A delivery robot finds its way with a lidar and a depth camera at the front of its base. This part holds both above the electronics tray. Datum: lidar's axis and the tray's top face; forward and up positive.

- Lidar: 190 g, base 56 × 56 mm, level, 42 mm above the tray; four M3 threads in its underside, 44 × 44 mm apart.
- Camera: 55 g, 42 × 26 mm, looks straight ahead; its rear face is upright, 78 mm forward; two M3 threads 24 mm apart, 28 mm above the tray.
- Tray: M3 threads 100 mm apart across and 44 mm along, centred on the axis.
- The tray screws are reached from above through openings 62 × 66 mm, centred 72 mm to either side of the axis.
- Lidar and camera should keep their alignment when taken out for service.
- Jolts from 12 mm door sills. 2,000 a year.

Alignment decides the layout: both sensors go on one piece, so they leave and return together without being set to each other again.

It is a bridge of 2 mm DC01 steel, laser-cut, bent and zinc-plated. The top is 78 mm wide over its legs, enough for the 56 mm lidar base, and stands 42 mm above the tray. The legs are 64 mm long, which spans the 44 mm screw pitch.

The feet turn outward to 58 mm from the axis. That brings the tray screws out from under the lidar and below the access openings.

Forward of the legs the top runs on as a tongue. Its end folds down into a flange 48 mm wide, whose front face lies 78 mm ahead of the axis and takes the camera's two screws from behind. All sensor holes are plain 3.4 mm clearance holes, since the threads are in the sensors.

The model, in CadQuery:

```python
"""Lidar bracket. Its origin lies on the lidar's axis in the bracket's top face, 42 mm above the tray; z points up and forward is -y."""

import cadquery as cq

WINDOW = (42, 26, 224)
PLATE = 3
SHEET = 2
TRAY_Z = 185
LIDAR_Y, LIDAR_Z, CAMERA_Y = -140, 230, -218
CLEAR = {3: 3.4, 4: 4.5, 5: 5.5, 6: 6.6, 8: 9}
TRAY_TOP = TRAY_Z + PLATE


def hat(top, rise, foot, width, t):
    """Two legs and two outward feet on a plate that is top wide outside."""
    x = top / 2
    half = (
        cq.Workplane("XZ")
        .lineTo(x - 2 * t, 0)
        .tangentArcPoint((x, -2 * t), relative=False)
        .lineTo(x, -rise + 2 * t)
        .tangentArcPoint((x + t, -rise + t), relative=False)
        .lineTo(x + foot, -rise + t)
        .lineTo(x + foot, -rise)
        .lineTo(x + t, -rise)
        .tangentArcPoint((x - t, -rise + 2 * t), relative=False)
        .lineTo(x - t, -2 * t)
        .tangentArcPoint((x - 2 * t, -t), relative=False)
        .lineTo(0, -t)
        .close()
        .extrude(width / 2, both=True)
    )
    return half.mirror("YZ", union=True)


def flange(y, width, length, t):
    """A bend at -y with a plain flange behind it, on a strip of the plate."""
    return (
        cq.Workplane("YZ")
        .lineTo(-y, 0)
        .tangentArcPoint((-y - 2 * t, -2 * t), relative=False)
        .lineTo(-y - 2 * t, -2 * t - length)
        .lineTo(-y - t, -2 * t - length)
        .lineTo(-y - t, -2 * t)
        .tangentArcPoint((-y, -t), relative=False)
        .lineTo(0, -t)
        .close()
        .extrude(width / 2, both=True)
    )


nose = LIDAR_Y - CAMERA_Y - 2 * SHEET
plate = (
    cq.Workplane("XY")
    .center(0, (32 - nose) / 2)
    .rect(78 - 4 * SHEET, nose + 32)
    .extrude(-SHEET)
)
body = plate.union(hat(78, LIDAR_Z - TRAY_TOP, 19, 64, SHEET)).union(flange(nose, 48, 20, SHEET))

lidar_face = cq.Workplane("XY")
camera_face = cq.Workplane("XZ", origin=(0, CAMERA_Y - LIDAR_Y, WINDOW[2] - 8 - LIDAR_Z))
foot_face = cq.Workplane("XY", origin=(0, 0, TRAY_TOP + SHEET - LIDAR_Z))

result = (
    body
    .copyWorkplane(lidar_face)
    .rarray(44, 44, 2, 2)
    .hole(CLEAR[3], 4)
    .copyWorkplane(camera_face)
    .pushPoints([(-12, 0), (12, 0)])
    .hole(CLEAR[3], 4)
    .copyWorkplane(foot_face)
    .rarray(100, 44, 2, 2)
    .hole(CLEAR[3], 12)
)
```
